At the rear of a microplate washer, eight small electrical sockets and one cover screw need something firm to screw into. It stands on the deck just inside the plastic cover.

Heights are from the deck, x from the washer's middle, y forwards from the sockets' seating plane.

- Level sensor sockets, M6 x 0.75: x 3, -9, -21, -33, -45, -57. Pump relay socket, M8 x 1: x -100. USB socket, M10 x 1: x -122. All at height 13 mm; their bodies reach 10 mm forwards.
- Cover screw, M4: x -160, height 8 mm.
- Deck threads, M4: x -150 and -75, y 12 mm.
- The cover's openings, x -64 to 10 and -131 to -91, end 20 mm up and should be closed from inside. Its wall is 0.4 mm behind the seating plane and leans in by 1 degree.
- A chassis plate begins at y 20.6 mm.

Someone wiping may push a socket with 100 N. We need 500 a year.

The sockets need an upright wall with threads and the deck needs a foot, which is an L section. I saw it from 20 x 20 x 4 mm extruded 6063-T6 angle, drill and tap it, and powder-coat it. No bending or tool is needed.

The 20 mm upright leg reaches the top of the cover's openings, and at 182 mm long, x -170 to 12, it closes both from behind. At its top the leaning cover clears the bare metal by 0.05 mm. The powder coat, 0.06 to 0.1 mm thick, fills that, so the two touch there and the plastic wall gives by up to 0.05 mm, which does no harm. The foot points forwards and ends 0.6 mm short of the chassis plate.

The 4 mm wall gives the M10 x 1 and M8 x 1 sockets four turns of thread and the M6 x 0.75 ones five. A 100 N push acts 9 mm above the foot. If only 20 mm of length carries it, that is 900 / (20 x 4² / 6) = 17 MPa, little for this alloy.

The two 4.5 mm foot holes stand clear of the sockets, so a driver reaches their screws from above.

The model, in CadQuery:

```python
"""Socket angle.

The origin lies on the deck, in the sockets' seating plane; forwards is -y.
The heights in the constants count from the bench, 76 mm below the deck.
"""

import cadquery as cq

DECK = 76
SOCKET_Z = 89
SOCKETS, PUMP_SOCKET, USB_SOCKET = [(3 - 12 * i, SOCKET_Z) for i in range(6)], (-100, SOCKET_Z), (-122, SOCKET_Z)
HOOD_SCREW = (-160, 84)
ANGLE = 20
ANGLE_T = 4

HOOD_ANGLE_SCREWS = [(HOOD_SCREW[0] + x, -12) for x in (10, 85)]
HOOD_ANGLE_X = (HOOD_SCREW[0] - 10, SOCKETS[0][0] + 9)
HOOD_ANGLE_HOLES = [([HOOD_SCREW], 4), (SOCKETS, 6), ([PUMP_SOCKET], 8), ([USB_SOCKET], 10)]


def angle_section(t):
    return [(0, 0), (0, ANGLE), (-t, ANGLE), (-t, t), (-ANGLE, t), (-ANGLE, 0)]


x = HOOD_ANGLE_X
t = ANGLE_T

angle = (
    cq.Workplane("YZ", origin=(x[0], 0, 0))
    .polyline(angle_section(t))
    .close()
    .extrude(x[1] - x[0])
)

# Screw holes through the foot
angle = (
    angle.copyWorkplane(cq.Workplane("XY"))
    .pushPoints(HOOD_ANGLE_SCREWS)
    .circle(4.5 / 2)
    .cutBlind(t)
)

# Tapped holes through the upright leg
for places, d in HOOD_ANGLE_HOLES:
    angle = (
        angle.copyWorkplane(cq.Workplane("XZ", origin=(0, 0, -DECK)))
        .pushPoints(places)
        .circle(d / 2)
        .cutBlind(t)
    )

result = angle
```
